A toggle clamp's operating lever turns on a 6.9 mm bush at its lower pivot and drives a link through another 58 mm above it; when the clamp is locked, the link pulls the two pivots apart with 7.3 kN. At both pivots the lever has to pass outside plates 10.6 mm wide with a 1.3 mm washer gap on each side. A hollow plastic grip, centred 124.5 mm above the lower pivot and 2.5 mm forward, starts at 85.5 mm, is open at the rear for wider straps up to 98.5 mm, and above that takes two upright blades, each up to 2.5 mm thick and 8.5 mm wide, 10.2 mm apart; it has a cross rib with its top at 140.1 mm to hold it down, and the hand applies up to 220 N at its centre. We need 30,000 a year.

Pull between the pivots governs. Two straps, 13.5 mm wide and 2.5 mm thick, keep 32.5 mm² beside the 7 mm holes: 7.3 kN gives 225 MPa, within S355. The hand's 220 N bends them at the upper pivot with 14.6 N m, about 110 MPa. It strains them most 79 mm up, where the bridge's reliefs leave each strap 9 mm wide: 10.0 N m gives about 150 MPa there.

Both straps come from one strip in a progressive die, folded up from a bridge 5 mm high that ends 0.3 mm under the grip. Round reliefs keep its folds from tearing into the straps.

The straps stand 13.2 mm apart at the pivots and 10.2 mm in the grip, so they step inward between 68 and 77 mm up. The step is only 1.5 mm a side.

Above 98 mm each strap narrows to an 8.5 mm blade. A barb 2.5 mm deep hooks over the grip's rib with 0.15 mm of play, so a pull on the grip cannot draw it off.

The model, in build123d:

```python
"""Handle."""

from build123d import *

T = 2.5
FOLD_R, JOGGLE_R = 2, 5                       # inside radii
ZONE = FOLD_R + T                             # from the outside of a fold to its flat wall
CHEEK_GAP = 5.6
TANG_GAP = 10.2
WASHER_GAP = 1.3                              # under each strap; the heads of the rivet at the link's lower end pass through it
STRAP_GAP = CHEEK_GAP + 2 * (T + WASHER_GAP)
CRANK = 58
PIVOT_HOLE = 7
GRIP_X, GRIP_Z = -2.5, 124.5                  # from the handle's pivot
PLAY = 0.15
RIB_Z = (-16, 15)
RIB_T = 1.2
MOUTH_REAR = -26
STRAP, STRAP_R, STRAP_END = 6.75, 6.5, -9     # half width; the lower end
HANDLE_JOGGLE = (68, 77)
BRIDGE_X, BRIDGE_LOW, BRIDGE_HIGH = -8, 80.2, 85.2
BRIDGE_WALL = BRIDGE_X + ZONE
RELIEF_X, RELIEF_W, RELIEF_R = BRIDGE_WALL + T / 2, 2.6, 1.2   # bend reliefs at the bridge
TANG, BARB, BARB_L = STRAP + GRIP_X, 2.5, 7   # half width; the barbs hook over the upper rib
SHOULDER_Z, BARB_Z = GRIP_Z + MOUTH_REAR - PLAY, GRIP_Z + RIB_Z[1] + RIB_T / 2 + PLAY
HANDLE_SIDE = [(BRIDGE_WALL, BRIDGE_LOW, 0), (RELIEF_X, BRIDGE_LOW, RELIEF_R), (RELIEF_X, BRIDGE_LOW - RELIEF_W, RELIEF_R),
               (-STRAP, BRIDGE_LOW - RELIEF_W, 1.25), (-STRAP, STRAP_END, STRAP_R), (STRAP, STRAP_END, STRAP_R), (STRAP, SHOULDER_Z, 1.25),
               (GRIP_X + TANG, SHOULDER_Z, 1.25), (GRIP_X + TANG, BARB_Z, 0.3), (GRIP_X + TANG + BARB, BARB_Z, 0.8), (GRIP_X + TANG, BARB_Z + BARB_L, 2),
               (-STRAP, BARB_Z + BARB_L, 2), (-STRAP, BRIDGE_HIGH + RELIEF_W, 1.25),
               (RELIEF_X, BRIDGE_HIGH + RELIEF_W, RELIEF_R), (RELIEF_X, BRIDGE_HIGH, RELIEF_R), (BRIDGE_WALL, BRIDGE_HIGH, 0)]


def outline(corners):
    """A face through corners (u, v, radius)."""
    with BuildSketch() as sketch:
        with BuildLine():
            FilletPolyline([c[:2] for c in corners], radius=[c[2] for c in corners], close=True)
        make_face()
    return sketch.sketch


def joggle(start, bends, end, gap_before, gap_after):
    """Section of a wall that steps from one gap to another, as (along, across)."""
    before, after = (gap_before + T) / 2, (gap_after + T) / 2
    with BuildSketch() as section:
        with BuildLine():
            FilletPolyline((start, before), (bends[0], before), (bends[1], after), (end, after), radius=JOGGLE_R + T / 2)
        trace(line_width=T)
    return section.sketch


def fold(gap, length, plane, radius=FOLD_R):
    """A web with both its bends: the outside lies on the plane, from its origin along its x."""
    with BuildPart() as web:
        with BuildSketch(Plane(plane.origin, plane.y_dir, plane.x_dir)):
            with Locations((0, gap + T)):
                RectangleRounded(gap + 2 * T, 2 * (gap + T), radius + T)
                RectangleRounded(gap, 2 * gap, radius, mode=Mode.SUBTRACT)
        extrude(amount=length)
        split(bisect_by=plane.offset(radius + T), keep=Keep.BOTTOM)
    return web.part


with BuildPart() as handle:
    with BuildSketch(Plane((0, 0, 0), (0, 0, 1), (1, 0, 0))):
        add(joggle(-2 * STRAP, HANDLE_JOGGLE, BARB_Z + 2 * BARB_L, STRAP_GAP, TANG_GAP))
    extrude(amount=2 * STRAP, both=True)
    with BuildSketch(Plane.XZ):
        add(outline(HANDLE_SIDE))
        with Locations((0, 0), (0, CRANK)):
            Circle(PIVOT_HOLE / 2, mode=Mode.SUBTRACT)
    extrude(amount=STRAP_GAP, both=True, mode=Mode.INTERSECT)
    mirror(about=Plane.XZ)
    add(fold(TANG_GAP, BRIDGE_HIGH - BRIDGE_LOW, Plane((BRIDGE_X, 0, BRIDGE_LOW), (0, 0, 1), (1, 0, 0))))

result = handle.part
```
